Four of these uprights hold the top frame of a bottle rack above its base frame, and the loaded base hangs from them when the rack is carried. That makes 8,000 a year.

Each upright stands between two parallel horizontal rails of 3.5 mm round steel wire, one straight above the other. With the lower rail's centre as datum, the upper rail's centre is 76.5 mm up. The upright is centred on both. A 3.5 mm cross bar also lies on the lower rail, at right angles to it, with its centre 6.6 mm along from the upright's axis. Leave it clear.

The worst pull is 19 N along the upright. The rack has no diagonals, so a sideways push on the top frame also bends the upright and its joints. Conditions are freezers, steam at 121 °C and disinfectant.

Pull hardly matters here: 19 N over the 9.6 mm² of a 3.5 mm wire is 2 MPa. The diameter is chosen to match the rails, so that the upright's end covers the rail's full width and nothing projects to either side. C10C wire, cut square, welds readily to them, and the coat follows on the whole rack.

The clear height between the rails is 76.5 − 3.5 = 73 mm. Each T-weld sinks the rail 0.7 mm into the post's end, so the post is 74.4 mm long with a round saddle at both ends. Equal lengths keep the two frames parallel.

The metal pushed out by the weld spreads along the rail. Each end therefore widens to 5.1 mm in that direction and tapers back to the round wire within 3 mm. This leaves at least 6.6 − 2.55 − 1.75 = 2.3 mm to the cross bar. Sideways stiffness rests on the post and its welds alone.

The part in build123d (millimetres):

```python
"""Post. T-welded at each end: the frame sinks into it, and the upset metal blends along the rail."""

from build123d import *

HEIGHT = 80  # over both frames
WIRE = 3.5
SET_DOWN = 0.7  # at each lap, crossing and post end: a fifth of the wire
FLASH = 0.8  # beside a post's end
FLASH_H = 3
RISE = HEIGHT - WIRE  # between the frames' centre lines
POST_END = WIRE / 2 - SET_DOWN  # from a frame's centre line

with BuildPart() as post:
    with BuildSketch(Plane.XY.offset(POST_END)):
        Ellipse(WIRE / 2 + FLASH, WIRE / 2)
    with BuildSketch(Plane.XY.offset(POST_END + FLASH_H)):
        Circle(WIRE / 2)
    loft()
    mirror(about=Plane.XY.offset(RISE / 2))
    with Locations((0, 0, RISE / 2)):
        Cylinder(WIRE / 2, RISE - 2 * (POST_END + FLASH_H))
    with Locations((0, 0, 0), (0, 0, RISE)):
        Cylinder(WIRE / 2, 2 * WIRE, rotation=(0, 90, 0), mode=Mode.SUBTRACT)

result = post.part
```
